- A cryopump leaves the factory with its inlet open at the top. This cover keeps dirt out and protects the flat seal face until the pump is bolted to its chamber.
- It fits over a steel flange 279.4 mm outside and 13 mm thick, with 0.5 mm chamfers on its outer edges. Nothing stands above the flange face.
- Below the flange there is free room round the vessel, which is 203 mm across.
- It must stay on when the pump is carried or tipped, yet go on and come off by hand, without tools or loose parts.
- It must not scratch the seal face or shed fibres into the vessel.
- Tooling for the whole pump may cost 50,000 euros, so this part can have only a simple tool.
- 400 a year, one per pump.

HDPE is soft enough to spare the seal face and stretches enough to snap on. The cover is an injection-moulded lid with a 1.6 mm wall throughout.

Its skirt is 279.8 mm inside at the top, 0.2 mm clear of the flange all round, and widens by 0.6° towards the rim so that it leaves the core. It is 18 mm deep, which carries it 5 mm past the flange's underside and leaves room for the catch.

The catch is six beads, each 6° long. They stand 0.95 mm proud, with crests just under the flange, where they overlap its edge by 0.6 mm. Both flanks rise over 2 mm, so the same slope lets the cover snap on and pull off.

The beads are undercuts, but the tool needs no slides: stripping them off the core stretches the skirt by at most 0.95 / 140 = 0.7%, which HDPE recovers from. Six short beads also let a hand peel the cover off a few at a time.

The part in build123d (millimetres):

```python
"""Inlet cover."""

from math import radians, tan
from build123d import *

UP = (Align.CENTER, Align.CENTER, Align.MIN)
FLANGE_T = 13
COVER_D, COVER_H, COVER_T, COVER_DRAFT = 279.8, 18, 1.6, 0.6
NUBS, NUB_START, NUB_ARC, NUB_H, NUB_RAMP = 6, 35, 6, 0.95, 2  # beads in the skirt snap under the flange


def cover_r(depth):
    return COVER_D / 2 + depth * tan(radians(COVER_DRAFT))


def cover_form(grow):
    with BuildPart() as part:
        with Locations((0, 0, -COVER_H)):
            Cone(cover_r(COVER_H) + grow, cover_r(-grow) + grow, COVER_H + grow, align=UP)
        fillet(part.edges().sort_by(Axis.Z)[-1], 0.8 + grow)
    return part.part


crest = FLANGE_T + NUB_H
with BuildPart() as nub:
    with BuildSketch(Plane.XZ), Locations((cover_r(crest), -crest)):
        Polygon((-NUB_H, 0), (NUB_H, -2 * NUB_RAMP), (NUB_H, 2 * NUB_RAMP), align=None)
    revolve(axis=Axis.Z, revolution_arc=NUB_ARC)
with BuildPart() as part:
    add(cover_form(COVER_T))
    add(cover_form(0), mode=Mode.SUBTRACT)
    with PolarLocations(0, NUBS, NUB_START - NUB_ARC / 2):
        add(nub.part)

result = part.part
```
